Between the screw cap and the filler mouth of a drone's spray tank there must be a seal that stays in the cap when it is taken off. The mouth's rim is flat, 31 mm inside and 39 mm outside. The cap has a flat floor in a recess 43 mm across and 5 mm deep, which lies behind a narrower M42 x 2 thread, and a vent in the middle that must stay open. It meets water-diluted crop chemicals and is squeezed by hand several times a day; 240 are needed a year, besides spares.

A flat ring is enough here, because the tank is vented and the rim is wide and flat. I cut it by laser from 2 mm EPDM sheet, which stands up to water-based chemicals and needs no mould. Oil-based mixtures would swell it, so they are outside its use.

The outside is 43.4 mm, 0.4 mm over the recess. The ring grips the recess's wall, and it is also caught behind the thread, so it can't drop into the tank or the grass. The bore is 31 mm, the same as the mouth, which covers the full 4 mm of the rim and leaves the vent clear.

Hand tightening squeezes the 2 mm by about 0.35 mm, or 17.5 %: enough to take up an uneven rim without crushing the rubber.

The part in FreeCAD (millimetres):

```python
"""Cap gasket."""

import FreeCAD as App
import Part
from FreeCAD import Vector

FILLER_BORE = 31
CAP_RELIEF_D = 43
GASKET_D = CAP_RELIEF_D + 0.4
GASKET_T = 2

sheet = Part.makeCylinder(GASKET_D / 2, GASKET_T)
hole = Part.makeCylinder(FILLER_BORE / 2, GASKET_T + 2, Vector(0, 0, -1))

result = sheet.cut(hole)
Part.show(result)
```
